This cover closes the outer end of a greased pivot bearing on an underwater track unit.

- It seats on a flat steel face. The bearing bore in that face is 69 mm across at its chamfered mouth, and the face round it is flat to 90 mm diameter. Beyond that, a plate level with it reaches 136 mm and has eight M5 threads, evenly spaced on a 112 mm circle.
- A retaining disc, 50 mm in diameter, and an M16 bolt head stand out of the bore. The disc ends 6 mm and the head 16 mm beyond the face.
- The joint must keep grease in and sea water and sand out. The hub is packed full, so the pressure is nearly equal on both sides.
- Stones and kerbs may strike it.
- It comes off for bearing service.
- Sixteen a year.

The bolt head sets the height. A pocket 56 mm wide and 18 mm deep clears the disc by 3 mm all round and the head by 2 mm, and a 6 mm roof closes it, 24 mm above the face. From there the outside slopes down to a 128 mm rim, so stones tend to glance off.

The cap is turned from 6061 bar. Its underside has a groove for an O-ring of 72 mm bore and 2.5 mm cord. The groove runs from 71 to 78 mm diameter and lies wholly on the flat steel face.

Eight V-shaped notches are then milled down to a 5 mm floor. They give each M5 head a level seat below the slope, where it is shielded from knocks, and leave a star shape between them. About 10 mm of metal stays between a notch and the pocket. Tumbling takes off the edges before powder coating.

The model, in CadQuery:

```python
"""Hub cap."""

import math
import cadquery as cq

CLEAR = {3: 3.4, 4: 4.5, 5: 5.5, 6: 6.6, 8: 9, 10: 11, 12: 13.5, 16: 17.5}
SEAL_CORD, SEAL_GROOVE, SEAL_DEPTH = 2.5, 3.4, 1.9  # face O-rings, squeezed 24 %
HUB_CAP_FLOOR = 5
HUB_NOTCHES = (8, 35, 30, 3.4)
HUB_CAP = [(56, 0), (128, 0), (128, HUB_CAP_FLOOR), (124, HUB_CAP_FLOOR + 4), (76, 24), (0, 24), (0, 18), (56, 18)]
HUB_CAP_CHAMFER = 0.5
CAP_SCREW_R, AXLE_SEAL = 56, 72


def seal_groove(bore, cord, width, depth):
    """The room of a face seal's groove, up from z = 0."""
    return (
        cq.Workplane("XY")
        .circle((bore + cord + width) / 2)
        .circle((bore + cord - width) / 2)
        .extrude(depth)
    )


def notches(count, apex, half_angle, corner, reach, z):
    """V notches round a cap, open to its rim."""
    spread = (reach - apex) * math.tan(math.radians(half_angle))
    notch = (
        cq.Workplane("XY", origin=(0, 0, z))
        .polyline([(apex, 0), (reach, -spread), (reach, spread)])
        .close()
        .extrude(30)
        .edges("|Z and <X")
        .fillet(corner)
    )
    return [notch.rotate((0, 0, 0), (0, 0, 1), 360 * (k + 0.5) / count) for k in range(count)]


cap = (
    cq.Workplane("XZ")
    .polyline([(d / 2, z) for d, z in HUB_CAP])
    .close()
    .revolve(360, (0, 0), (0, 1))
    .faces("<Z")
    .edges()
    .chamfer(HUB_CAP_CHAMFER)
)

for notch in notches(*HUB_NOTCHES, 66, HUB_CAP_FLOOR):
    cap = cap.cut(notch)

cap = cap.cut(seal_groove(AXLE_SEAL, SEAL_CORD, SEAL_GROOVE, SEAL_DEPTH))

cap_screws = (
    cq.Workplane("XY")
    .polarArray(CAP_SCREW_R, 180 / HUB_NOTCHES[0], 360, HUB_NOTCHES[0])
    .circle(CLEAR[5] / 2)
    .extrude(HUB_CAP_FLOOR)
)

result = cap.cut(cap_screws)
```
